The cabinet of a circuit breaker stands on two feet of 5 mm steel, each with an upright web and a sole that is bolted to the ground. Four ribs, two on each foot, keep the webs from folding sideways. During a short circuit the breaker is pushed sideways with 2 × 2.9 = 5.8 kN, so each rib takes up to 1.45 kN at the cabinet's floor. Seen from the corner of web and sole, the sole reaches 52 mm out, the floor's underside lies 55 mm up, and the corner has an inside radius of 7.5 mm. The floor must rest on the foot's own flange, not on the rib. Ribs stand 95 mm apart along the foot; the nearest anchor bolt is 42 mm from a rib's middle and 27 mm out, with a 24 mm washer. The breaker stands indoors. 2400 are needed each year.

Pushed at floor level, a rib has to carry 1.45 kN × 55 mm = 80 N m at the sole and almost nothing at its top. So it stands out 50 mm below and only 41 mm above.

I choose a hollow hat section in 3 mm sheet: two walls joined by a crown steady each other, where one thin upright plate could buckle. Flanges, 68 mm over all, lie on the web for welding up to 42.5 mm above the sole, where the web begins to bend inward under the floor. The lower edges of the walls are welded to the sole too, with the notch left open: a sideways push presses the ribs of one foot down, but pulls those of the other up. At 2400 a year a small press tool pays, and soft DC01, zinc plated after welding, suits it. The walls lean 12°, so that the rib leaves the punch, and the bends have a 9 mm inside radius, three times the sheet.

The rib is 54.5 mm high. The 0.5 mm left under the floor makes sure that the floor sits on the foot's flange. The lower inner corner is cut away for 8 mm, which clears the foot's 7.5 mm bend and lets the plating bath drain out of the hollow.

CAD program (FreeCAD, mm):

```python
"""Gusset. A pressed, hollow rib that stands on the foot's sole, y = 0, with its flanges on the web, z = 0. The notch clears the foot's bend and drains the plating bath."""

import FreeCAD as App
import Part
from FreeCAD import Vector
from math import atan2, cos, degrees, radians, sin, tan


def polar(radius, angle, about):
    return about + Vector(radius * cos(radians(angle)), 0, radius * sin(radians(angle)))


def heading(a, b):
    return degrees(atan2(b.z - a.z, b.x - a.x))


def layer(start, thickness):
    return start, start + thickness


def thick(span):
    return span[1] - span[0]


SHEET_T = 3
FLOOR_Z = layer(60, SHEET_T)
FOOT_T = 5
FOOT_R = 7.5
GUSSET_T = 3
GUSSET_W = (50, 41)
GUSSET_H = FLOOR_Z[0] - FOOT_T - 0.5  # the floor seats on the foot's flange alone
GUSSET_ROOT, GUSSET_SPAN, GUSSET_LEAN, GUSSET_R = 44, 68, 12, 9  # across its walls at the web, and over its flanges


def folded(points, thickness, radius):
    """Section of a sheet bent along a middle line through the points, with that inside radius."""
    off, middle = thickness / 2, radius + thickness / 2
    edges = []
    last = polar(off, heading(points[0], points[1]) - 90, points[0])
    # along the right side of the middle line, then back along its other side
    for path in (points, points[::-1]):
        for a, b, c in zip(path, path[1:], path[2:]):
            way = heading(a, b)
            turn = (heading(b, c) - way + 180) % 360 - 180
            hand = 1 if turn > 0 else -1
            centre = polar(hand * middle, way + 90, polar(-middle * tan(radians(abs(turn) / 2)), way, b))
            arc = [polar(middle + hand * off, way - hand * 90 + turn * k / 2, centre) for k in range(3)]
            edges.append(Part.LineSegment(last, arc[0]).toShape())
            edges.append(Part.Arc(*arc).toShape())
            last = arc[2]
        way = heading(path[-2], path[-1])
        end, across = polar(off, way - 90, path[-1]), polar(off, way + 90, path[-1])
        edges.append(Part.LineSegment(last, end).toShape())
        edges.append(Part.LineSegment(end, across).toShape())
        last = across
    return Part.Wire(edges)


def gusset_rib(span, width):
    """A hat section with round bends, over that span of heights; its crown slopes toward the web."""
    half, root, sections = GUSSET_T / 2, GUSSET_ROOT / 2, []
    for y in span:
        crown = GUSSET_W[0] + thick(GUSSET_W) * y / GUSSET_H - half
        side = [(root - (crown - half) * tan(radians(GUSSET_LEAN)), crown), (root, half), (width / 2, half)]
        points = [Vector(x, y, z) for x, z in [(-x, z) for x, z in side[::-1]] + side]
        sections.append(folded(points, GUSSET_T, GUSSET_R))
    return Part.makeLoft(sections, True, True)


notch = FOOT_R + 0.5
profile = [(0, -1), (notch, -1), (notch, GUSSET_T + 1), (0, notch)]
outline = Part.makePolygon([Vector(-GUSSET_SPAN, y, z) for y, z in profile + profile[:1]])
clearance = Part.Face(outline).extrude(Vector(2 * GUSSET_SPAN, 0, 0))

result = gusset_rib((0, GUSSET_H), GUSSET_SPAN).cut(clearance)
Part.show(result)
```
